A prosthetic forearm is turned by hand about the upper arm, up to 90° each way, and must then stay put against 7 N m. The friction comes from one ring that sits in an annular groove round the turning axis. The groove is 55 mm across inside and 65 mm outside. It is 1.2 mm high once its aluminium lid is screwed down, and a shim under the lid can correct that height. Floor and lid turn against each other. Grease is allowed, and 20 rings a year are needed.

Rubber pressed between two faces gives steady friction without a separate spring. I cut the ring from 1.5 mm NBR sheet, which stands grease and needs no mould.

In a groove 1.2 mm high it is squeezed by 0.3 mm, a fifth of its thickness. Rubber hardly changes volume, so it must have somewhere to go. The ring is therefore only 3.4 mm wide in a groove of 5 mm, and fills 83% of the space when clamped. A ring that filled the width would need 25% more room than the groove has, and the lid would not close.

The bore is 55.4 mm, which slips over the 55 mm hub with 0.2 mm all round. I expect about 10 N m of holding torque. That is an estimate and must be measured on the first assembly.

The part in CadQuery (millimetres):

```python
"""Friction ring. Greased and squeezed by a fifth, it should hold about 10 N m."""

import cadquery as cq

HUB_R = 27.5
FRICTION_RING = 1.5
FRICTION_RING_BORE, FRICTION_RING_WIDTH = HUB_R + 0.2, 3.4  # narrower than its gland, so the squeezed rubber can spread

result = (
    cq.Workplane("XY")
    .circle(FRICTION_RING_BORE + FRICTION_RING_WIDTH)
    .circle(FRICTION_RING_BORE)
    .extrude(FRICTION_RING)
)
```
